- A stainless worktop, 2 mm thick, has two parallel slots 996 mm long. They leave a strip 222 mm wide between them, which needs stiffening from below.
- Datum: the slots' left ends, and the worktop's underside.
- A moving carriage sweeps under the whole width of the strip from 110 to 907 mm. Its top is 11 mm below the underside, but only 6 mm from 40 mm behind the strip's middle rearwards.
- Posts can stand at 89 mm (two, 22 mm either side of the middle) and at 972 mm. Their height will be made to suit.
- Load: a hand pressing with 100 N anywhere on the strip. The strip must not touch the carriage.
- The worktop's brushed upper face must stay unmarked.
- Paste and solvent may run through the slots.
- 20 a year.

The sheet alone is hopeless: even with both ends held rigid, 100 N would bend the strip about 18 mm, and the carriage is 11 mm below. Supports cannot stand in the carriage's path, so the stiffness must come from a shallow rib.

I use flat bar, 60 × 8 mm, in 304, sawn to 985 mm. It leaves 3 mm over the carriage. Bonded to the sheet it acts as one section with it (I about 8,500 mm⁴), and 100 N in the middle of the 883 mm between posts bends it 0.9 mm.

The rib runs from 17 to 1,002 mm, so it rests on all three posts and reaches past the slots' right ends. It needs no holes: it is bonded along its whole length and simply lies on the posts. A weld would show through on the brushed face. Stainless steel matches the sheet and stands the solvent.

The part in CadQuery (millimetres):

```python
"""Deck rib.

X starts at the worktop's left edge, 213 mm left of the slots' left ends; Y at the strip's middle;
Z at half the rib's thickness, 4 mm below the worktop's underside.
"""

import cadquery as cq

RIB_X, RIB_W, RIB_T = (230, 1215), 60, 8  # under the strip between the deck's slots

result = cq.Workplane("XY").box(RIB_X[1] - RIB_X[0], RIB_W, RIB_T).translate((sum(RIB_X) / 2, 0, 0))
```
